This plate is the pen slide of a plotter: it rides on a guide block, holds the pen's clamp, and is lifted by a roller while a spring pulls it down. 2,000 a year; keep it light.

Positions are from the beam's middle with the pen parked, x right, y up:
- guide block: M3 threads on 15 x 10 about (0, 32)
- pen clamp: two M3 screws from behind at (±7.5, 1)
- spring's anchor: M3 at (−18, 17), settable 4 up or down
- sensor flag: M3 screw from the front at (0, 77.5)
- roller, 7 across and 3 wide, on a crank of radius 7 about (0, 63)

The crank parks at 105 degrees from the right-hand level and swings over the top and down the right side. Parked with the motor off, it must come to rest against the slide within 0.1 mm. While writing, the slide must float upward off the roller. A sensor stands at x = 14 and beyond, below y = 10. The roller pushes with about 19 N at mid-stroke.

The roller needs something to lift and something to lean on, and one window does both. It lifts the plate by the upper edge. When parked, it stands at x = −1.8, and the window's left side is 0.1 mm from it, so the spring turns the crank only that far.

The window is 16.4 wide, which clears the roller's swing to x = 7 on the right. It is 20 high: the 7 mm roller plus 13 mm in which the slide can float. Corners of 2.2 are tighter than the roller's 3.5, so it meets flat edges. The window is milled, because the roller runs on it, and the flag's hole is drilled and tapped; the rest of the 3 mm aluminium plate is laser-cut.

Down by the sensor the plate is 12.5 to each side and passes it with 1.5 mm to spare. Higher up, the right side widens to 14, to leave 3 mm beside the window. An ear on the left carries an 8 mm slot for the spring's anchor, which sets the pen's force.

The model, in FreeCAD:

```python
"""Pen plate. The spring's anchor screw is set in its slot for 1.1 to 2.5 N at the tip, the slide's weight included; 1.8 N as drawn."""

import math
import FreeCAD as App
import Part
from FreeCAD import Vector

PLATE = 3
M3_HOLE = 3.4
LIFT_UP = 63
BLOCK_HOLES = (15, 10)
BLOCK_UP = 32
CRANK_R = 7
CRANK_PARK = 105  # from the level: 15 past dead centre, so that with the motor off the pen spring turns the roller against its stop
PARK_GAP = 0.1  # the motor sets the roller down this short of the stop, which is the side of the slide's window
ROLLER_D = 7
ROLLER_SIDE, ROLLER_RISE = CRANK_R * math.cos(math.radians(CRANK_PARK)), CRANK_R * math.sin(math.radians(CRANK_PARK))
FLOAT = 13
SLIDE_HALF, SLIDE_CHEEK, SLIDE_LOW, SLIDE_TOP = 12.5, 14, -9, 81.5
ANCHOR, ANCHOR_SLOT, ANCHOR_EAR = (-18, 17), 8, 5
VANE_UP = 77.5
CLAMP_UP = 1
CLAMP_SCREWS = 15
WINDOW = (CRANK_R - ROLLER_SIDE + ROLLER_D + PARK_GAP + 0.5, ROLLER_D + FLOAT)
WINDOW_AT, WINDOW_R = (ROLLER_SIDE - ROLLER_D / 2 - PARK_GAP + WINDOW[0] / 2, LIFT_UP + ROLLER_RISE - FLOAT / 2), 2.2
BLOCK_HOLES_AT = [(i * BLOCK_HOLES[0] / 2, BLOCK_UP + j * BLOCK_HOLES[1] / 2) for i in (-1, 1) for j in (-1, 1)]
CLAMP_HOLES_AT = [(i * CLAMP_SCREWS / 2, CLAMP_UP) for i in (-1, 1)]


def round_corners(solid, radius):
    upright = [e for e in solid.Edges if e.BoundBox.ZLength > PLATE / 2]
    return solid.makeFillet(radius, upright)


def slot(x, y, length, width):
    """An upright slot, its length taken between the centres of its ends."""
    r, low, high = width / 2, y - length / 2, y + length / 2
    wire = Part.Wire([
        Part.LineSegment(Vector(x + r, low, 0), Vector(x + r, high, 0)).toShape(),
        Part.Arc(Vector(x + r, high, 0), Vector(x, high + r, 0), Vector(x - r, high, 0)).toShape(),
        Part.LineSegment(Vector(x - r, high, 0), Vector(x - r, low, 0)).toShape(),
        Part.Arc(Vector(x - r, low, 0), Vector(x, low - r, 0), Vector(x + r, low, 0)).toShape(),
    ])
    return Part.Face(wire).extrude(Vector(0, 0, PLATE))


(ear_x, ear_y), reach = ANCHOR, ANCHOR_SLOT / 2 + ANCHOR_EAR
points = [(-SLIDE_HALF, SLIDE_LOW), (SLIDE_HALF, SLIDE_LOW), (SLIDE_HALF, BLOCK_UP + 10), (SLIDE_CHEEK, BLOCK_UP + 18),
          (SLIDE_CHEEK, SLIDE_TOP), (-SLIDE_HALF, SLIDE_TOP), (-SLIDE_HALF, ear_y + reach), (ear_x - ANCHOR_EAR, ear_y + reach),
          (ear_x - ANCHOR_EAR, ear_y - reach), (-SLIDE_HALF, ear_y - reach)]
outline = Part.makePolygon([Vector(x, y, 0) for x, y in points + points[:1]])
plate = round_corners(Part.Face(outline).extrude(Vector(0, 0, PLATE)), 3)

cuts = [Part.makeCylinder(M3_HOLE / 2, PLATE, Vector(x, y, 0)) for x, y in BLOCK_HOLES_AT + CLAMP_HOLES_AT]
cuts.append(slot(ear_x, ear_y, ANCHOR_SLOT, M3_HOLE))
window = Part.makeBox(WINDOW[0], WINDOW[1], PLATE, Vector(WINDOW_AT[0] - WINDOW[0] / 2, WINDOW_AT[1] - WINDOW[1] / 2, 0))
cuts.append(round_corners(window, WINDOW_R))
cuts.append(Part.makeCylinder(3 / 2, PLATE, Vector(0, VANE_UP, 0)))

result = plate.cut(cuts)
Part.show(result)
```
